A satellite antenna has to stand clear above a drone's body. Its mast drops 30 mm into a socket of 6.1 mm bore, where an M3 set screw presses on it 8 mm above its lower end. At the top it enters a hub of 6.35 mm bore, 12 mm deep, whose closed end is 202.5 mm above the socket's mouth. Antenna and hub weigh about 50 g, centred some 210 mm above that mouth. Shocks reach 2 g, and the rotors turn at 3,400 rpm in hover. The antenna's lead is tied to the outside. It works outdoors, and 60 are needed a year.

Socket and hub fix the length at 30 + 202.5 = 232.5 mm and the outside at 6 mm. What remains is the wall and the metal.

Strength is easy: 1 N at 210 mm, over 17 mm³, is 12 MPa. Stiffness matters more. A 1 mm wall keeps 80% of a solid rod's stiffness at 56% of its mass, and bears the point of the set screw better than a thinner one.

With 50 g on top the mast sways at about 24 Hz by a simple cantilever sum, well under the rotors' 57 Hz in hover. It passes through that rate as the rotors start, which needs a test.

7075 is no stiffer than softer grades, but a knock is less likely to leave it bent. The tube is sawn to length and anodised, with no holes, since the lead runs outside.

CAD program (CadQuery, mm):

```python
"""Mast."""

import cadquery as cq

ARM_Z = 491
SHEET = 1.5
FRAME_GAP = 30
UPPER_Z = ARM_Z + FRAME_GAP / 2
FRAME_TOP = UPPER_Z + SHEET
SPACER_L = 6
MOUNT_Z = FRAME_TOP + SPACER_L
MAST_D, MAST_WALL, MAST_SUNK = 6, 1, 30
MAST_BASE_H = 46
ANTENNA_Z = 764
SEAT_T = 2
MAST_L = ANTENNA_Z - SEAT_T - (MOUNT_Z + MAST_BASE_H - MAST_SUNK)
d = MAST_D
length = MAST_L
wall = MAST_WALL

result = (
    cq.Workplane("XY")
    .circle(d / 2)
    .circle(d / 2 - wall)
    .extrude(length)
)
```
